- **Job:** one of two posts that hold a bearing bridge over a chain sprocket. The bridge steadies the free end of the sprocket's shaft.
- **Foot:** stands on a flat plate, over a slot 8.5 mm wide for an M8 screw. The post slides with the screw when the chain is adjusted, and the slot can reach 6.75 mm from the screw's axis.
- **Head:** the bridge's underside is 18.5 mm above the plate, with a round socket 15.95 mm wide and 1.5 deep.
- **Clamping:** the M8 screw runs from the bridge through to a threaded part behind the plate.
- **Load:** up to 0.95 kN sideways at the bridge.
- **Handling:** posts and bridge should go on as one unit.
- **Quantity:** 8,000 a year.

A plain tube round the screw does this job. It is 20 mm long: 18.5 to the bridge and 1.5 into its socket.

The outside is 16 mm. That is 0.05 over the socket, so the post presses in and stays with the bridge while it is fitted. It also reaches 8 mm from the axis, so the foot always covers the slot's end at 6.75.

The hole is 8.5 mm, clearance for M8. If the post alone took the side load as a cantilever, 950 N x 20 mm on this section (370 mm³) would give 51 MPa, easy for 6061.

It is turned and drilled from bar, parted off and faced to length, since two posts of unequal length would tilt the bearing. Both ends are alike, with 0.3 mm chamfers, so it can't go in the wrong way round.

The part in build123d (millimetres):

```python
"""Bridge post."""

from build123d import *

PLATE_T = 6
OUTER_X = 180
OUTSIDE = OUTER_X + PLATE_T
BEARINGS = {"6004": (20, 42, 12, 27), "6902": (15, 28, 7, 19.2), "6801": (12, 21, 5, 14.9)}  # sealed: bore, outside, width, inner ring
DRIVE_BEARING, IDLER_BEARING, PINION_BEARING, ROLLER_BEARING = (BEARINGS[name] for name in ("6004", "6902", "6902", "6801"))
MOTOR_SHAFT_L = 43.5
CARRIER_T = 12
BRIDGE_POST = 16
BRIDGE_SOCKET = 1.5
GEARBOX_X = OUTER_X - CARRIER_T
LOW = (Align.CENTER, Align.CENTER, Align.MIN)
BRIDGE_X = GEARBOX_X + MOTOR_SHAFT_L - PINION_BEARING[2]
BRIDGE_POST_L = BRIDGE_X + BRIDGE_SOCKET - OUTSIDE

with BuildPart() as post:
    Cylinder(BRIDGE_POST / 2, BRIDGE_POST_L, align=LOW)
    chamfer(post.edges().filter_by(GeomType.CIRCLE), 0.3)
    Hole(4.25)

result = post.part
```
